The face of a toy spider needs a pair of bulging red fangs that curve inward to their tips, each with a separate black cap.

Datum: the front of the chassis lug, on the centre line, midway between its two pegs. Dimensions in mm.
- The pegs are 2.08 in diameter and 2.4 long, 2.5 above and 2.5 below the datum.
- The head's rim lies 6.5 above. Its chin hangs down between the fangs to 3.8 below; it is 12.2 wide at the rim, 7 wide at 1.4 above and 4.2 wide at its foot. It is 1.3 thick, and its back leans from 3 ahead at the rim to 4.8 ahead at the foot.
- Moving bars pass 11.7 to each side and must never be touched.
- The caps' flat backs lie 7.2 ahead. Each is a hexagon about 6 wide and 13 high, with a socket of 2.2 by 2.6 deep at 6 to the side and 2.5 below.

Chassis lug and caps are polycarbonate and ABS; everything is fixed for good. It carries no working load but is handled by children. It should be light and show no sink marks in front. One per toy: 200,000 a year.

Both fangs and the bridge between them are one ABS moulding, so they cannot sit crooked to each other, and one cementing step fixes the pair. ABS takes colour well and cements to both neighbours.

The bridge is 7.4 x 9 mm and 3 mm thick. Two 2.2 mm holes take the chassis pegs and stop it from turning. The fangs bulge to 22.4 mm over both, which leaves 0.5 mm a side to the moving bars.

Each fang has a flat seat at the cap's level, with its lower and outer edges standing round it. A peg, 2.08 mm in diameter and 2 mm long, locates the cap and stops short of the socket's floor.

Solid fangs would sink in front. Two pockets in each are cored from behind and end 1.2 mm short of the seat. If both stopped there, the lower edge that stands in front of the seat would be solid and over 4 mm thick, and would sink where it shows. So the lower pocket runs on into that edge, to 8.8 mm from the lug's front, with 1.2 mm left to the cap's recess and 2.2 mm in front. Front and pockets are drawn along one line, so the mould needs no slides.

The model, in CadQuery:

```python
"""Fangs. x is the spider's left, y its rear, z up; the brief's datum lies at (0, -19.2, 44)."""

import math
import cadquery as cq

WALL = 1.2
DRAFT = math.tan(math.radians(1))
SLIP = 0.12  # in seats that locate or are cemented
LEAD = 0.3
PEG_D = 2.2
FANG_PEGS_Z = (41.5, 46.5)
FANG_BACK = -19.2
FANG_WIDEST = -22.2
FANG_ROWS = [(-20.4, [(6.1, 48.2), (7.7, 47), (9, 43.4), (9.6, 38.5), (8.9, 34.6), (6.9, 32.3), (3.9, 32.8), (4.3, 44)]),
             (FANG_WIDEST, [(6.2, 49.7), (8.6, 48.2), (10.5, 44), (11.2, 38.5), (10.3, 33.6), (7.4, 30.6), (2.9, 31.6), (3.7, 44.8)]),
             (-26, [(6.3, 48.2), (8.4, 46.8), (10.1, 43), (10.9, 38.4), (10, 34), (7.3, 31.1), (3.3, 31.9), (4, 44)]),
             (-28.8, [(6.4, 45), (7.9, 44.1), (9.3, 41.6), (10, 38), (9.2, 34.6), (7, 32.1), (4.1, 32.5), (4.4, 42.4)]),
             (-30.2, [(6.4, 42.4), (7.3, 41.8), (8.2, 40), (8.7, 37.6), (8, 35.2), (6.7, 33.5), (5, 33.5), (5, 40.8)])]
FANG_ROOT = [*((x, FANG_BACK, z) for x, z in ((2.4, 48.8), (6.4, 48.6), (8, 44), (6.6, 41), (2.4, 41))),
             *((x, FANG_WIDEST, z) for x, z in ((2.2, 49.3), (6.6, 49.2), (9.6, 44), (8.6, 40.4), (2.2, 40.4)))]
FANG_POCKETS = [[(4.9, 33.6), (7.2, 33.4), (8.7, 37.6), (8.2, 39.6), (4.9, 39.6)], [(4.9, 42), (6.4, 42), (7.2, 44), (6.2, 46.4), (4.9, 44.4)]]
# The lower pocket runs on, a wall's thickness below the cap's recess, into the edge in front of the seat
FANG_EDGE_POCKET, FANG_EDGE_END = [(5.1, 33.7), (7.1, 33.5), (8.2, 36.8), (7.9, 37), (5.1, 34.7)], -28
FANG_SEAT, FANG_PEG_AT = -26.4, (6, 41.5)
FANG_CAP_FOOT = [(4.4, 35.6), (8.3, 38.8), (8.8, 44.8), (6.7, 48.6), (3.8, 45.8), (2.9, 41)]


def inset(points, d):
    """An anticlockwise outline, moved in by d."""
    p = [complex(*q) for q in points]
    out = []
    for a, b, c in zip(p[-1:] + p[:-1], p, p[1:] + p[:1]):
        u, v = (b - a) / abs(b - a), (c - b) / abs(c - b)
        q = b + 1j * d * (u + v) / (1 + (u / v).real)
        out.append((q.real, q.imag))
    return out


def tapered(points, z0, z1, draft=DRAFT):
    """An outline at z0 that narrows by the draft toward z1."""
    return (cq.Workplane("XZ").workplane(offset=z0).polyline(points).close()
            .workplane(offset=z1 - z0).polyline(inset(points, draft * abs(z1 - z0))).close()
            .loft(ruled=True))


def turned(profile, at):
    """A profile of (radius, height), revolved about the plane's normal."""
    section = cq.Plane(origin=(at[0], 0, at[1]), xDir=(1, 0, 0), normal=(0, 0, -1))
    return cq.Workplane(section).polyline(profile).close().revolve(360, (0, 0), (0, 1))


def boss(at, d, root, tip, edge=LEAD):
    """A round boss that narrows from its root to its chamfered tip."""
    r = d / 2 - DRAFT * (tip - root)
    return turned([(0, root), (d / 2, root), (r, tip - edge), (r - edge, tip), (0, tip)], at)


def bore(at, d, mouth, end, lead=LEAD):
    """A hole with a lead-in at its mouth."""
    return turned([(0, mouth), (d / 2 + lead, mouth), (d / 2, mouth + lead), (d / 2, end), (0, end)], at)


def fang_section(y, points):
    *outside, knee = points
    return cq.Workplane("XZ", origin=(0, y, 0)).spline(outside).lineTo(*knee).close().val()


def fang_root():
    """The flat-sided block between the two outlines of FANG_ROOT."""
    back, front = FANG_ROOT[:5], FANG_ROOT[5:]
    outlines = [back, front]
    for i in range(5):
        outlines += [[back[i - 1], back[i], front[i]], [back[i - 1], front[i], front[i - 1]]]
    faces = [cq.Face.makeFromWires(cq.Wire.makePolygon([cq.Vector(*p) for p in outline], close=True))
             for outline in outlines]
    return cq.Workplane(obj=cq.Solid.makeSolid(cq.Shell.makeShell(faces)))


def make_fangs():
    """Both fangs and their bridge; each has a seat and a peg for its cap, and is cored from behind."""
    tip, *outside = inset(FANG_CAP_FOOT, -0.05)[:4]
    sections = [fang_section(*row) for row in FANG_ROWS]
    left = (cq.Workplane(obj=cq.Solid.makeLoft(sections[:2], True))
            .union(cq.Workplane(obj=cq.Solid.makeLoft(sections[1:])))
            .union(fang_root())
            .cut(tapered([(2, tip[1] + 2), tip, *outside, (2, 52)], -FANG_SEAT, 32, draft=-DRAFT))
            .union(boss(FANG_PEG_AT, PEG_D - SLIP, -FANG_SEAT, 2 - FANG_SEAT)))
    for pocket in FANG_POCKETS:
        left = left.cut(tapered(pocket, -FANG_BACK, -FANG_SEAT - WALL))
    left = left.cut(tapered(FANG_EDGE_POCKET, -FANG_BACK, -FANG_EDGE_END))

    bridge = (cq.Workplane("XZ", origin=(0, FANG_BACK, sum(FANG_PEGS_Z) / 2))
              .rect(7.4, 9).extrude(FANG_BACK - FANG_WIDEST))
    fangs = left.union(left.mirror("YZ")).union(bridge)
    for z in FANG_PEGS_Z:
        fangs = fangs.cut(bore((0, z), PEG_D, -FANG_BACK, -FANG_WIDEST, lead=0.2))
    return fangs


result = make_fangs()
```
